This part closes a robotic mower's sealed chassis from above and is its console. Origin: on the lawn under the drive axle, y backward, mm.

- Tub joint: z 148, 228 wide, y −385 to 96, corners R40; twelve 4.2 screws in a 14.6 flange.
- Tub's dowels: 4, (±135, −165).
- Height spindle: 11 across, hung at z 209, (0, −226). Its dial swings 288° and stops there at 3 N m. A sprung 5 mm ball at (0, −205) holds it in its notches.
- Guide rods: 6, (±80, −226), tops z 197. The cutter's bushings, 12 across, rise on them to z 191.5 and stop there against the lid.
- Shell buffers: 20, M5, (±133, −250), (±130, 54).
- Shell's magnet cups: 15, foot z 163.5, (±48, −351). They stop after 12 back, 5 elsewhere, at 150 N.
- Stop button: 5 mm stems (±19, −44), travel 4, M12 switch between.
- Rain electrodes: 3, (±5.5, −2).
- Keypad: 104 x 66, y −120; display board below, z 201.
- Caster magnets: 20, (±131, −352), rise past the flange's edge.
- Three M12 sockets: y −319, 28 apart.
- Vent membrane: 14, (0, 66).

Sun and hose; 20,000 a year.

The console sits in the sun, so I mould it in ASA with a 3.4 mm wall. Everything pulls straight up or down, which keeps slides out of the tool. A low deck at z 160 leaves room for the shell, and a ribbed hump carries the controls. In front of the stop button its top falls 10.5 degrees toward the nose, so water runs off.

The left guide rod gets a round socket and the right one a slot 1.4 mm longer, since two mouldings never agree exactly. Each stop stem runs in a tube with a bush at both ends, 38.5 mm over all, so a blow on the button's edge can't wedge it.

At 3 N m the dial pushes 102 N on a stop lug 29.5 mm out. A curved web joins the two lugs from behind and takes that push along its length.

Fences 10 mm high stand round the magnet cups. They are 25 mm wide and drawn out by 7 mm, which gives the 5 and 12 mm of travel. A slot drains each.

CAD program (build123d, mm):

```python
"""Chassis lid. The chassis lid, whose top is the console: keypad, dial platform, stop button guides."""

import math
from functools import cache
from build123d import *

ADD, CUT = Mode.ADD, Mode.SUBTRACT
DRAFT = 1.0
PIN_DRAFT = 0.6
CORNER = 0.5  # walls meet with an inside radius of half their thickness
SMALL_CORNER = 1.2  # where there is no room for more
PRESS, SEAL_PRESS = 0.05, 0.35  # a bush is larger than its seat by twice the first, a rubber-cased seal by the second
SCREW_CLEAR = 4.6
SMALL_PILOT = 2.2
SMALL_BOSS = 6.0
CUTTER_Y = -226
CUT_RANGE = (20, 60)
CUT_HEIGHT = CUT_RANGE[0]  # the lid goes on and comes off at the lowest cut
RIM_Z = 148  # the joint between tub and lid
CONSOLE_Z = 226.7
CONSOLE_KNEE_Y = -84
CONSOLE_SLOPE = 10.5
POSTS = [(133, -250), (130, 54)]
POST_D = 20
FLANGE = 3
POST_Z = RIM_Z + FLANGE
BUMPER_STROKE, BUMPER_TRAVEL = 12, 5  # of the shell backward, and every other way
BUMPER_MAGNETS = [(48, -351)]
BUMPER_MAGNET_Z, MAGNET_CUP = 163.5, 15
FENCE_T, FENCE_H = 2.6, 10  # round each magnet's cup
TUB_W, TUB_FRONT, TUB_BACK, TUB_R = 228, -385, 96, 40
FLANGE_W = 14.6
LID_SCREWS = [(45, -394.2), (123.2, -318), (123.2, -205), (123.2, -140), (123.2, -60), (90.8, 102.2)]
TAB_AT, EAR_D = (135, -165), 26
EAR_HORN = 10  # the rear ears reach back to the skirt, and stop it before it meets a tyre
RIB_T, RIB_H = 2, 8
VENT_AT = (0, 66)
SHELL_SOCKETS = [(0, -319, -90), (28, -319, 0), (-28, -319, 180)]  # lamp, left and right sonar: x, y, and the way that the lead leaves
PCB = 1.6
DISPLAY_AT = (0, -121, 201)
DISPLAY_HOLES = [(48, -23), (48, 23)]
LID_WALL, LID_DECK_Z = 3.4, 160
LID_RIBS_Y = (-166, 12)
HUMP_W, HUMP_Y, HUMP_R, HUMP_DRAFT = 192, (-304, 30), 24, 3
PLATFORM_R, PLATFORM_Z, WELL_CORNER = 45, 203.5, 1
CONSOLE_SEAM = (104, 112, -223)
KEYPAD_SIZE, KEYPAD_Y, KEYPAD_T = (104, 66), -120, 1
KEYPAD_SLOPE, KEYPAD_SINK, KEYPAD_RIM, KEYPAD_BEVEL = 6, 3.2, 1.5, 40  # it lies in a tray that is deep behind and shallow in front
WINDOW_SIZE = (76, 26)
WINDOW_V = -9
KEY_V = 19
RAIN_STUDS = [(5.5, -2)]
STUD_D = 3
STUD_GLAND = (5.4, 0.8)  # for an O-ring 3 x 1
STOP_STEMS = [(19, -44)]
STOP_STEM_D = 5
STOP_TUBE_Z, STOP_SEAL, STOP_BUSH = (199.5, 241), (5, 9, 3), (5.2, 7, 5)  # a bush at each end of each tube, so that a blow on the cap's edge can't wedge it
STOP_SWITCH_AT = (0, -44)
DIAL_Z = 207.3
DIAL_TOP = 230
DIAL_WALL = 2.4
DIAL_CAP_T = 1.6
DIAL_STEP, DIAL_LEAD = 5, 50  # mm of cut from notch to notch, and in a full turn
DIAL_MARKS = [(cut - CUT_HEIGHT) * 360 / DIAL_LEAD for cut in range(CUT_RANGE[0], CUT_RANGE[1] + 1, DIAL_STEP)]  # clockwise
DIAL_SWING = DIAL_MARKS[-1]
DIAL_ROOF = DIAL_TOP - DIAL_CAP_T - DIAL_WALL
DETENT_R, BALL_D, NOTCH_W, NOTCH_PAD = 21, 5, 3.4, 1.4
BALL_Z = DIAL_ROOF - NOTCH_PAD - math.sqrt(BALL_D**2 - NOTCH_W**2) / 2
DETENT_SEAT = 206
DIAL_LUG_R, DIAL_LUG = 29.5, 3
SPINDLE_D = 11
BEARER_Z = 209
SPINDLE_GLAND, SEAL_LEAD_IN = (13.4, 3.1), (1, 20)  # for an O-ring 11 x 1.5; length and angle of the cones that lead it in
DRUM_TOP = 192
FLOAT = 10
CARRIER_RIM = 104
ROD_X, ROD_D, ROD_L, ROD_Z = 80, 6, 100, 97
ROD_SLOT = 1.4  # the right rod floats across in slots, and takes up the scatter between the mouldings
LINEAR_BUSH = (ROD_D, 12, 35)
GUIDE_TOP = CARRIER_RIM + LINEAR_BUSH[2] / 2
GUIDE_STOP_Z = CUT_RANGE[1] + FLOAT + GUIDE_TOP
CASTERS = [(131, -352)]
MAGNET_ROOM = 21.5


def both(places):
    """Each place on the left, and its twin on the right."""
    return [(side * x, *rest) for x, *rest in places for side in (1, -1)]


def whole(half):
    """An outline from its left half."""
    return [*half, *[(-x, y) for x, y in reversed(half) if x]]


def slope(degrees):
    return math.tan(math.radians(degrees))


def outline(points, radius=0, plane=Plane.XY):
    """A polygon with round corners, as a face on a plane."""
    face = Face(Wire.make_polygon([(*p, 0) for p in points]))
    face = face if face.normal_at().Z > 0 else Face(Wire.make_polygon([(*p, 0) for p in reversed(points)]))
    return plane * (face.fillet_2d(radius, face.vertices()) if radius else face)


def prism(face, length, draft=0):
    """A flat face drawn along its normal (against it if length is negative), narrowing by the draft."""
    face = face if length > 0 else -face
    way = face.normal_at() * abs(length)
    return Solid.extrude_taper(face, way, draft) if draft else Solid.extrude(face, way)


def cone(d, z0, z1, draft=DRAFT, at=(0, 0)):
    """A pin, boss or hole that is d across at z0 and widens toward z1."""
    plane, high = Plane((*at, z0), z_dir=(0, 0, z1 - z0)), abs(z1 - z0)
    return Solid.make_cone(d / 2, d / 2 + high * slope(draft), high, plane) if draft else Solid.make_cylinder(d / 2, high, plane)


def slab(width, length, z0, z1, radius=0, draft=DRAFT, at=(0, 0)):
    """A pad, rib or pocket that is width by length at z0 and widens toward z1."""
    grow = abs(z1 - z0) * slope(draft)
    corners = [(at[0] + u * (width / 2 + grow), at[1] + v * (length / 2 + grow)) for u, v in ((1, 1), (-1, 1), (-1, -1), (1, -1))]
    return prism(outline(corners, radius and radius + grow, Plane.XY.offset(z1)), z0 - z1, draft)


def oblong(d, length, z0, z1, draft=DRAFT):
    """A hole that is d across, drawn out along x by length."""
    sections = []
    for z in (z0, z1):
        r = d / 2 + abs(z - z0) * slope(draft)
        ends = [Edge.make_three_point_arc((way * length / 2, -way * r, z), (way * (length / 2 + r), 0, z), (way * length / 2, way * r, z)) for way in (1, -1)]
        sections.append(Wire([ends[0], Edge.make_line(ends[0] @ 1, ends[1] @ 0), ends[1], Edge.make_line(ends[1] @ 1, ends[0] @ 0)]))
    return Solid.make_loft(sections, ruled=True)


class Peg(BasePartObject):
    """A cone() as a feature."""

    def __init__(self, d, z0, z1, draft=DRAFT, mode=ADD):
        super().__init__(part=cone(d, z0, z1, draft), mode=mode)


class Pad(BasePartObject):
    """A slab() as a feature."""

    def __init__(self, width, length, z0, z1, radius=0, draft=DRAFT, mode=ADD):
        super().__init__(part=slab(width, length, z0, z1, radius, draft), mode=mode)


def creases(solid, least=60):
    """The edges at which two faces of a solid meet at more than so many degrees."""
    normals = {}
    for face in solid.faces():
        for edge in face.edges():
            normals.setdefault(edge, []).append(face.normal_at(edge @ 0.5))
    return ShapeList(edge for edge, pair in normals.items() if len(pair) == 2 and pair[0].get_angle(pair[1]) > least)


def roots_at(builder, z):
    """The edges at which the last feature stands on a level face."""
    return builder.edges(Select.LAST).filter_by_position(Axis.Z, z - 0.01, z + 0.01)


def console_z(y):
    return CONSOLE_Z + min(y - CONSOLE_KNEE_Y, 0) * slope(CONSOLE_SLOPE)


def on_console(edges, lift):
    """Those of the edges that lie in the console's face, lifted."""
    return edges.filter_by(lambda edge: all(abs((edge @ t).Z - console_z((edge @ t).Y) - lift) < 0.01 for t in (0.2, 0.5)))


def below_console(lift):
    """All that lies under the console's face, lifted."""
    side = [(-500, 0), (200, 0), (200, CONSOLE_Z + lift), (CONSOLE_KNEE_Y, CONSOLE_Z + lift), (-500, console_z(-500) + lift)]
    return prism(outline(side, plane=Plane.YZ.offset(-250)), 500)


def tub_plan(grow, z):
    return outline(whole([(TUB_W / 2 + grow, TUB_FRONT - grow), (TUB_W / 2 + grow, TUB_BACK + grow)]), TUB_R + grow, Plane.XY.offset(z))


def on_board(at, holes):
    return [(at[0] + x, at[1] + y) for x, y in both(holes)]


CUTTER_AT = (0, CUTTER_Y)
RODS = both([(ROD_X, CUTTER_Y)])


def ears(z0, z1):
    """For the shell's posts, and for the dowels between tub and lid."""
    return [slab(EAR_D, EAR_D + horn, z0, z1, 5, 0, (x, y + horn / 2)) for x, y, horn in both([(*POSTS[0], 0), (*POSTS[1], EAR_HORN), (*TAB_AT, 0)])]


KEYPAD = Location((0, KEYPAD_Y, console_z(KEYPAD_Y) - KEYPAD_SINK), (KEYPAD_SLOPE, 0, 0))  # z is square to the keys


def keypad_z(y):
    return KEYPAD.position.Z + (y - KEYPAD_Y) * slope(KEYPAD_SLOPE)


@cache
def lid_form(depth=0.0):
    """A low deck, and on it the hump that carries the console."""
    foot = RIM_Z - 1 if depth else RIM_Z
    inner, outer = CORNER * LID_WALL + depth, (CORNER + 1) * LID_WALL - depth
    deck = prism(tub_plan(-0.4 - depth, foot), LID_DECK_Z - depth - foot, 3)
    deck = deck.fillet(outer, deck.edges().group_by(Axis.Z)[-1])
    hump = prism(outline(whole([(HUMP_W / 2 - depth, HUMP_Y[0] + depth), (HUMP_W / 2 - depth, HUMP_Y[1] - depth)]), HUMP_R - depth, Plane.XY.offset(RIM_Z + 5)), 85, HUMP_DRAFT)
    hump = (hump & below_console(-depth)).solid()
    hump = hump.fillet(outer, creases(hump).filter_by_position(Axis.Z, LID_DECK_Z, CONSOLE_Z + 1))
    well = cone(2 * (PLATFORM_R + 1 + depth), PLATFORM_Z - depth, CONSOLE_Z, 8, CUTTER_AT)
    hump = hump.cut(well.fillet(WELL_CORNER + depth, well.edges().group_by(Axis.Z)[0])).solid()
    if depth == LID_WALL:
        hump = hump.fillet(WELL_CORNER, on_console(creases(hump, 5), -depth).filter_by_position(Axis.Y, CUTTER_Y, LID_RIBS_Y[0]))
    rim = KEYPAD_RIM + depth * slope((90 - KEYPAD_BEVEL) / 2)
    if depth == LID_WALL:  # the tray's root is rounded underneath, and runs out at its shallow front
        rim -= 2 * slope(KEYPAD_BEVEL)
        hump = hump.cut(KEYPAD * slab(*(side + 2 * rim for side in KEYPAD_SIZE), -depth - 2, 9, 8 + rim, KEYPAD_BEVEL)).solid()
        hump = hump.fillet(outer, on_console(creases(hump, 20), -depth).filter_by_position(Axis.Y, LID_RIBS_Y[0], 0))
        hump = hump.fuse(KEYPAD * slab(*(side + 2 * rim + 7 for side in KEYPAD_SIZE), -depth, -depth - 3, draft=0))
    else:
        hump = hump.cut(KEYPAD * slab(*(side + 2 * rim for side in KEYPAD_SIZE), -depth, 9, 8 + rim, KEYPAD_BEVEL))
    platform = cone(2 * (PLATFORM_R - depth), PLATFORM_Z - depth, PLATFORM_Z - 20, 4, CUTTER_AT)
    if depth:
        platform = platform.fillet(outer, platform.edges().group_by(Axis.Z)[-1])
    else:
        mound = (cone(2 * PLATFORM_R + 8, CONSOLE_Z, PLATFORM_Z - 20, 0, CUTTER_AT) & below_console(0)).solid()
        mound = mound.fuse(cone(2 * (PLATFORM_R - 10 * slope(4)), PLATFORM_Z + 10, PLATFORM_Z - 19, 4, CUTTER_AT)).solid()
        platform = mound.fillet(inner, mound.faces().filter_by(GeomType.PLANE).sort_by(Axis.Z)[1].inner_wires()[0].edges()).split(Plane.XY.offset(PLATFORM_Z), Keep.BOTTOM)
    form = deck.fuse(hump, platform).solid()
    return form.fillet(inner, creases(form).filter_by_position(Axis.Z, LID_DECK_Z - depth - 0.1, LID_DECK_Z - depth + 0.1))


DETENT_AT = (0, CUTTER_Y + DETENT_R)

lug_angle = DIAL_SWING / 2 + 2 * math.degrees(math.asin(DIAL_LUG / 2 / (DIAL_LUG_R - 2)))
under = CONSOLE_Z - LID_WALL
with BuildPart() as lid:
    add(lid_form())
    extrude(tub_plan(FLANGE_W, RIM_Z), FLANGE)
    fillet(lid.edges(Select.NEW).filter_by_position(Axis.Z, POST_Z - 0.1, POST_Z + 0.1), CORNER * LID_WALL)
    add(ears(RIM_Z, POST_Z))
    with Locations(*both(POSTS)):  # cups that lead the buffers' feet onto their holes
        Peg(POST_D + 5.4, POST_Z + 3, POST_Z - 1)
        Peg(POST_D + 0.4, POST_Z, POST_Z + 3, 20, mode=CUT)
    add(lid_form(LID_WALL), mode=CUT)
    add([slab(HUMP_W, RIB_T, console_z(y) - LID_WALL - RIB_H, CONSOLE_Z, draft=PIN_DRAFT, at=(0, y)) & lid_form(1) for y in LID_RIBS_Y])
    for places, d in ((LID_SCREWS, SCREW_CLEAR), (POSTS, 5.5), (CASTERS, MAGNET_ROOM)):
        with Locations(*both(places)):
            Peg(d, RIM_Z, POST_Z, 0, mode=CUT)
    for place, dowel_hole in zip(both([TAB_AT]), (cone(4.6, RIM_Z, POST_Z, 0), oblong(4.6, ROD_SLOT, RIM_Z, POST_Z, 0))):
        add(Pos(*place) * dowel_hole, mode=CUT)
    with Locations(KEYPAD):
        Pad(KEYPAD_SIZE[0] + 0.6, KEYPAD_SIZE[1] + 0.6, -KEYPAD_T, 1, 8, KEYPAD_SLOPE + 2, mode=CUT)
    seam = Location((0, CONSOLE_SEAM[2], console_z(CONSOLE_SEAM[2])), (CONSOLE_SLOPE, 0, 0))
    add(seam * slab(*CONSOLE_SEAM[:2], -0.6, 0.1, 16, CONSOLE_SLOPE + 2).cut(slab(CONSOLE_SEAM[0] - 2.6, CONSOLE_SEAM[1] - 2.6, 0.1, -0.6, 14.7, CONSOLE_SLOPE + 2)), mode=CUT)
    with Locations((0, KEYPAD_Y + WINDOW_V)):
        Pad(WINDOW_SIZE[0] - 8, WINDOW_SIZE[1] - 7, DISPLAY_AT[2], CONSOLE_Z, 2, mode=CUT)
    with Locations((0, KEYPAD_Y + KEY_V + 6)):
        Pad(14, 3, DISPLAY_AT[2], CONSOLE_Z, 1, mode=CUT)
    for x, y in on_board(DISPLAY_AT, DISPLAY_HOLES):
        with Locations((x, y)):
            Peg(SMALL_BOSS - 0.4, DISPLAY_AT[2] + PCB, keypad_z(y) - 1.9, PIN_DRAFT)
            Peg(SMALL_PILOT - 0.1, keypad_z(y) - LID_WALL, DISPLAY_AT[2] + PCB, PIN_DRAFT, mode=CUT)
    with Locations(CUTTER_AT):
        Peg(SPINDLE_D + 6, BEARER_Z, PLATFORM_Z - 1)
        fillet(roots_at(lid, PLATFORM_Z), CORNER * LID_WALL)
        Peg(SPINDLE_D + 4.6, DRUM_TOP + 0.3, PLATFORM_Z - 1)
        fillet(roots_at(lid, PLATFORM_Z - LID_WALL), SMALL_CORNER)
        Peg(SPINDLE_D, DRUM_TOP + 1.3, DRUM_TOP, 45, mode=CUT)
        Peg(SPINDLE_D + 0.25, BEARER_Z, DRUM_TOP, PIN_DRAFT, mode=CUT)
        Peg(SPINDLE_GLAND[0], BEARER_Z - SPINDLE_GLAND[1], BEARER_Z, 0, mode=CUT)
        Peg(SPINDLE_GLAND[0], BEARER_Z - SEAL_LEAD_IN[0], BEARER_Z, SEAL_LEAD_IN[1], mode=CUT)
        with Locations(*[Rot(0, 0, side * lug_angle - 90 - DIAL_SWING / 2) * Pos(DIAL_LUG_R, 0) for side in (1, -1)]):
            Pad(4, DIAL_LUG, DIAL_Z + 5, PLATFORM_Z - 1, draft=PIN_DRAFT)
        web = outline([(DIAL_LUG_R + u, z) for u, z in ((-1.2, PLATFORM_Z - 1), (1.2, PLATFORM_Z - 1), (1, DIAL_Z + 5), (-1, DIAL_Z + 5))], plane=Plane.XZ)
        add(Rot(0, 0, lug_angle - 90 - DIAL_SWING / 2) * Solid.revolve(web, 360 - 2 * lug_angle, Axis.Z))
    with Locations(DETENT_AT):
        Peg(BALL_D + 3.6, BALL_Z + 0.6, PLATFORM_Z - 1, PIN_DRAFT)
        Peg(BALL_D, DETENT_SEAT, BALL_Z + 1, PIN_DRAFT, mode=CUT)
        Peg(3, PLATFORM_Z, DETENT_SEAT, mode=CUT)
    with Locations(*RODS):
        Peg(ROD_D + 5.4, GUIDE_STOP_Z, console_z(CUTTER_Y) - 1.6)
        fillet(on_console(lid.edges(Select.LAST), -LID_WALL), SMALL_CORNER)
        Peg(ROD_D, GUIDE_STOP_Z + 1.4, GUIDE_STOP_Z, 45, mode=CUT)
    rod_top = ROD_Z + ROD_L + 0.3
    add([Pos(*RODS[0]) * cone(ROD_D + 0.15, rod_top, GUIDE_STOP_Z, 0), Pos(*RODS[1]) * oblong(ROD_D + 0.15, ROD_SLOT, rod_top, GUIDE_STOP_Z, 0)], mode=CUT)
    fence, drawn_out, top = MAGNET_CUP + 2 * BUMPER_TRAVEL, BUMPER_STROKE - BUMPER_TRAVEL, LID_DECK_Z + FENCE_H
    with Locations(*[Location((x, y + drawn_out / 2, 0), (0, 0, 90)) for x, y in both(BUMPER_MAGNETS)]):  # the fences end the travel of the shell's nose; a slot drains each
        add(oblong(fence + 2 * FENCE_T + 0.2, drawn_out, top, LID_DECK_Z - 1))
        fillet(roots_at(lid, LID_DECK_Z), CORNER * FENCE_T)
        with Locations(*both([((fence + drawn_out) / 2 + FENCE_T + 2, 0)])):
            Pad(6, 1.8, top - 2, LID_DECK_Z - 1)
        with PolarLocations(fence / 2 + FENCE_T + 2, 2, 90):
            Pad(6, 1.8, top - 2, LID_DECK_Z - 1)
        pen = oblong(fence - 2 * (BUMPER_MAGNET_Z - LID_DECK_Z) * slope(DRAFT) + 0.05, drawn_out, LID_DECK_Z, top)
        add(pen.fillet(CORNER * FENCE_T, pen.edges().group_by(Axis.Z)[0]), mode=CUT)
        with Locations((-drawn_out / 2, 0)), PolarLocations(fence / 2 + 1, 1, 135):
            Pad(6, 3, LID_DECK_Z, top, mode=CUT)
    (tube_foot, tube_top), (_, seat, seat_l) = STOP_TUBE_Z, STOP_BUSH
    with Locations(*both(STOP_STEMS)):
        Peg(STOP_SEAL[1] + 3.2, tube_top, under + 1, PIN_DRAFT)
        fillet(roots_at(lid, CONSOLE_Z), SMALL_CORNER)
        Peg(seat + 3.8, tube_foot, under + 1, PIN_DRAFT)
        fillet(roots_at(lid, under), SMALL_CORNER)
        Peg(STOP_STEM_D + 0.4, tube_top - STOP_SEAL[2] - seat_l, tube_foot, mode=CUT)
        Peg(seat - 2 * PRESS, tube_foot, tube_foot + seat_l, 0, mode=CUT)
        Peg(seat - 2 * PRESS, tube_top - STOP_SEAL[2] - seat_l, tube_top, 0, mode=CUT)
        Peg(STOP_SEAL[1] - SEAL_PRESS, tube_top - STOP_SEAL[2], tube_top, 0, mode=CUT)
    with Locations(*both(RAIN_STUDS)):
        Peg(STUD_GLAND[0], CONSOLE_Z - STUD_GLAND[1], CONSOLE_Z, 0, mode=CUT)
    for places, d in (([STOP_SWITCH_AT], 12.2), (both(RAIN_STUDS), STUD_D - 0.15)):
        with Locations(*places):
            Peg(d, under, CONSOLE_Z, 0, mode=CUT)
    for places, d in (([socket[:2] for socket in SHELL_SOCKETS], 12.2), ([VENT_AT], 6)):
        with Locations(*places):
            Peg(d, LID_DECK_Z - LID_WALL, LID_DECK_Z, 0, mode=CUT)

result = lid.part
```
